A floor robot drags a wet cloth on a plate under its rear. Design the cloth. Positions are from the robot's centre.

1. The plate's edge follows a circle of 174 mm radius. It is cut off straight 162 mm behind the centre, and its leading edge is straight, 50.2 mm behind, with 18 mm corners. From the rear edge a grip 40 mm wide reaches on to 173 mm, 6.5 mm above the floor.
2. The plate's flat underside rides 2 mm above the floor, and its hard edge must not touch skirting boards or floor.
3. Nothing may stand out beyond the robot's own radius of 175 mm.
4. Two hook patches of 25 × 60 mm on the plate hold the cloth, 110 mm behind the centre and 56 mm to either side; they grip loop patches of the same size, sewn to the cloth. A 276 mm cord, sewn along the leading edge, goes into the plate.
5. Four holes, 78 to 96 mm behind the centre, drip 1 to 3 ml of water a minute in all.
6. It bears 3 to 5 N, and is washed and used again.
7. 500,000 a year.

The cloth has to spread water from four drips over the whole plate, so it is one piece of absorbent fabric without cut-outs. It is 2 mm thick, which fills the space under the plate and lets the robot's weight press it on the floor.

Its outline is the plate's, grown by 0.5 mm all round. On a new cloth that puts a soft edge outside the hard one, except at the grip, at a radius of 174.5 mm, still inside the robot's 175 mm. Overall it is about 318 mm wide and 113 mm from front to back.

The soft edge does not last. If washing shrinks the cloth by only 1%, each side draws in by 1.6 mm and ends 1.1 mm inside the plate's edge. The plate still rides 2 mm above the floor, and the robot's own wall keeps it off skirting boards: from 21 mm above the floor upward the wall stands at 175 mm, about 1 mm outside the plate's edge and grip. A moulding lower than 21 mm can touch the plate.

A steel-rule die cuts this curved shape from the roll in one stroke. Cut cold, the fabric keeps an open edge that frays in the wash. So the cloth is a polyester microfibre, and the die is heated, to melt the fibres together along the edge as it cuts. It cuts one layer at a time, because stacked layers would stick together, and melts only a thin line, so that the edge still bends. The leading edge stays straight, so that the cord can be sewn along it; when the robot drives forward, the cord takes most of the floor's pull, and the hook patches hold the rest of the cloth to the plate. The model below is still only the bare fabric: it lacks the loop patches and the cord, and its edge neither covers the grip nor allows for shrinkage.

The part in OpenSCAD (millimetres):

```openscad
// Mop cloth.

$fn = 360;

PLAY = 0.2;
SIDES = [1, -1];
STEP_X = -50;
MOP_R = 174;
MOP_X = [-162, STEP_X - PLAY];
MOP_CORNER_R = 18;
CLOTH_T = 2;

function polar(r, angle, x = 0, y = 0) = [x + r * cos(angle), y + r * sin(angle)];

// Points from angle a up to, but not including, angle b
function arc(r, a, b, x = 0, y = 0) =
    let (n = ceil($fn * (b - a) / 360))
    [for (i = [0 : n - 1]) polar(r, a + (b - a) * i / n, x, y)];

module mop_plan(inset = 0) {
    back = MOP_X[0] + inset;
    r = MOP_R - inset;
    corner_x = MOP_X[1] - MOP_CORNER_R;
    corner = [corner_x, sqrt(pow(MOP_R - MOP_CORNER_R, 2) - pow(corner_x, 2))];
    meet = atan2(corner[1], corner[0]);
    end = acos(back / r);

    hull()
        for (s = SIDES)
            scale([1, s])
                polygon(concat(
                    arc(MOP_CORNER_R - inset, 0, meet, corner[0], corner[1]),
                    arc(r, meet, end),
                    [polar(r, end)]
                ));
}

// polyester microfibre; the heated die melts its edge shut
linear_extrude(CLOTH_T)
    mop_plan(-0.5);
```
